Toy power blocks on an 8 mm brick grid must pass up to 0.9 A when set side by side or stacked. At a corner of the block, a metal post's 2.0 mm tail comes down through a 1.6 mm circuit board; the tail's axis and the board's underside are the datums. The board has a 0.8 mm hole, 0.6 mm to one side of the tail and 5.65 mm along the other. The housing's outer faces lie 3.9 mm from the axis, its inner faces 2.65 mm, with a rounded corner and a slot beside it in each wall, from 0.2 to 1.8 mm past the axis; between the slots the corner is recessed to a radius of 3.55 mm, from 2.8 mm below the board to 0.1 mm above its underside. The next block stands 0.2 mm away. A stacked block's 4.88 mm stud rises on the same axis to 4.0 mm below the board. A 5 mm ring magnet must turn freely round the tail, from 0.8 to 2.8 mm below the board. Under it is a floor 1.05 mm thick, with a slot 1.3 mm long and 1.5 mm wide centred 2.8 mm from the axis, on the side to which the small hole is offset by 0.6 mm. The block's underside lies 5.7 mm below the board. Yearly need is 120,000.

One strip has to solder, spring sideways and spring downward. Phosphor bronze 0.3 mm thick does all three, and stamping suits 120,000 pieces.

A flat eye with a 2.05 mm hole goes round the tail, above the magnet. A leg 0.4 mm wide stands up into the board's small hole and stops the piece from turning while it is soldered. Its bend is 0.3 mm inside, as tight as the strip is thick, and starts at the hole's rim, 5.3 mm along from the tail's axis. A leg 0.6 mm wide, bent to 0.6 mm like the other folds, would land on that rim and hold the piece 0.25 mm off the board there. The strip's grain runs along the leg, so that this tightest bend lies across it.

From the eye, a band 2.5 mm high folds down and runs round the outside of the corner at a radius of 4.1 mm, 0.2 mm proud. Two such bands across a 0.2 mm gap press each other in by 0.1 mm. Both ends of the band turn in through the slots and hook behind the wall, the free end by 1.2 mm, so that fingers cannot peel it off.

A leaf 1.1 mm wide reaches down outside the magnet and leans in by 9.5 degrees when free, to wipe the stud. Its tip flares out to let the stud in. At 7 degrees the leaf would only touch the stud, 2.44 mm from the axis, and press on it with no force. The further 2.5 degrees bring it in to 2.28 mm, so that the stud springs it out by about 0.16 mm. When free, it still clears the magnet, centred on its tail, by 0.08 mm.

The model, in CadQuery:

```python
"""Corner contact. An eye under the board (z = 0), round the post's tail, with a leg through the board that clocks it.
It carries a springy band round the block's corner, and a leaf that reaches down into the corner socket."""

import math
import cadquery as cq

PITCH = 8
PLAY = 0.2  # between neighbouring bricks
STUD_D = 4.88
FIT = 0.1  # play between pieces that only locate each other
FRAME_STUDS = 4
BLOCK_W = FRAME_STUDS * PITCH - PLAY
CORNER = 1.5 * PITCH  # posts and studs stand at the corners
CORNER_R = BLOCK_W / 2 - CORNER
BLOCK_WALL = 1.25
ROOM_W = BLOCK_W - 2 * BLOCK_WALL
BOARD_Z = 5.7
STRIP, BEND_R = 0.3, 0.6
BAND_H, BAND_PROUD = 2.5, 0.2  # on the stud grid, the bands of two neighbouring blocks press each other in by 0.1
JOGGLE, FOOT_L = 75, 1.2  # each end of the band turns in through its slot, and hooks behind the wall
NECK_FROM, NECK_TO, NECK_RELIEF = 2.8, 4.6, 0.6
EYE_D, EYE_HOLE_D = 3.0, 2.05
LEG_X = 0.6
LEG_W = 0.4
LEG_H = 1.4
LEG_BEND_AT, LEG_BEND_R = 5.3, 0.3  # the bend starts at the rim of the board's hole, so that the eye lies flat
LEAF_W, LEAF_LEAN, LEAF_FLARE, LEAF_KNEE_Z = 1.1, 7, 45, 1.05  # wipes the post of a block stacked below
LEAF_FREE = 2.5  # degrees by which it is bent further than it sits on a stud


def polar(r, angle):
    return r * math.cos(math.radians(angle)), r * math.sin(math.radians(angle))


def shifted(point, r, angle):
    dx, dy = polar(r, angle)
    return point[0] + dx, point[1] + dy


def strip_section(workplane, start, heading, steps):
    """A strip seen edge on. Each step is a straight length, or a bend (inner radius, angle; positive to the left).
    The heading is in degrees."""
    at, way = start, heading
    stations = [(at, way, False)]  # the last value marks the middle of a bend
    for step in steps:
        if isinstance(step, tuple):
            radius, angle = step
            chord = 2 * (radius + STRIP / 2) * math.sin(math.radians(abs(angle) / 4))
            for middle in (True, False):
                at = shifted(at, chord, way + angle / 4)
                way += angle / 2
                stations.append((at, way, middle))
        else:
            at = shifted(at, step, way)
            stations.append((at, way, False))

    # up the left side, and back down the right
    outline = [(shifted(p, STRIP / 2, w + 90), middle) for p, w, middle in stations]
    outline += [(shifted(p, STRIP / 2, w - 90), middle) for p, w, middle in reversed(stations)]
    section = workplane.moveTo(*outline[0][0])
    through = None
    for point, middle in outline[1:]:
        if middle:
            through = point
        elif through:
            section = section.threePointArc(through, point)
            through = None
        else:
            section = section.lineTo(*point)
    return section.close()


MID_R = BEND_R + STRIP / 2
BAND_R = CORNER_R + BAND_PROUD
FOOT_X = ROOM_W / 2 - CORNER - FIT  # the outer face of a foot, behind the wall
_across, _along = polar(1, JOGGLE)
JOGGLE_FLAT = (BAND_R - FOOT_X - 2 * MID_R * (1 - _across)) / _along
FOOT_Y = STRIP + 2 * MID_R * _along + JOGGLE_FLAT * _across  # where a foot begins
BAND = [
    NECK_TO - FOOT_Y, (BEND_R, -JOGGLE), JOGGLE_FLAT, (BEND_R, JOGGLE), STRIP, (BAND_R - STRIP, 90),
    STRIP, (BEND_R, JOGGLE), JOGGLE_FLAT, (BEND_R, -JOGGLE), FOOT_L]
NECK = [FOOT_X - BEND_R - STRIP, (BEND_R, 90), STRIP]
LEG = [LEG_BEND_AT, (LEG_BEND_R, 90), LEG_H - LEG_BEND_R]
_down, _in = polar(1, LEAF_LEAN)
LEAF_L = (BOARD_Z - LEAF_KNEE_Z - BEND_R - STRIP - 2 * MID_R * _in) / _down
LEAF = [(STUD_D + STRIP) / 2 + LEAF_L * _in + MID_R * (1 - 2 * _down), (BEND_R, -90 - LEAF_LEAN - LEAF_FREE), LEAF_L, (BEND_R, LEAF_FLARE), STRIP]

level = (0, -STRIP / 2)
band = strip_section(cq.Workplane("XY"), (STRIP / 2 - FOOT_X, NECK_TO), -90, BAND).extrude(-BAND_H)
relief = (
    cq.Workplane("XY")
    .box(STRIP, NECK_TO, BEND_R + 2 * STRIP, centered=False)
    .translate((-FOOT_X, NECK_FROM - NECK_RELIEF, -BEND_R - 2 * STRIP))
)
neck = strip_section(cq.Workplane("XZ", origin=(0, NECK_FROM, 0)), level, 180, NECK).extrude(NECK_FROM - NECK_TO)
leg = strip_section(cq.Workplane("YZ", origin=(LEG_X, 0, 0)), level, 0, LEG).extrude(LEG_W / 2, both=True)
leaf = strip_section(cq.Workplane("XZ"), level, 0, LEAF).extrude(LEAF_W / 2, both=True)
eye = (
    cq.Workplane("XY")
    .circle(EYE_D / 2)
    .extrude(-STRIP)
    .union(cq.Workplane("XY").rect(EYE_D, NECK_TO, centered=(True, False)).extrude(-STRIP))
)
eye_hole = cq.Workplane("XY").circle(EYE_HOLE_D / 2).extrude(-STRIP)

result = band.cut(relief).union(neck).union(leg).union(leaf).union(eye).cut(eye_hole)
```
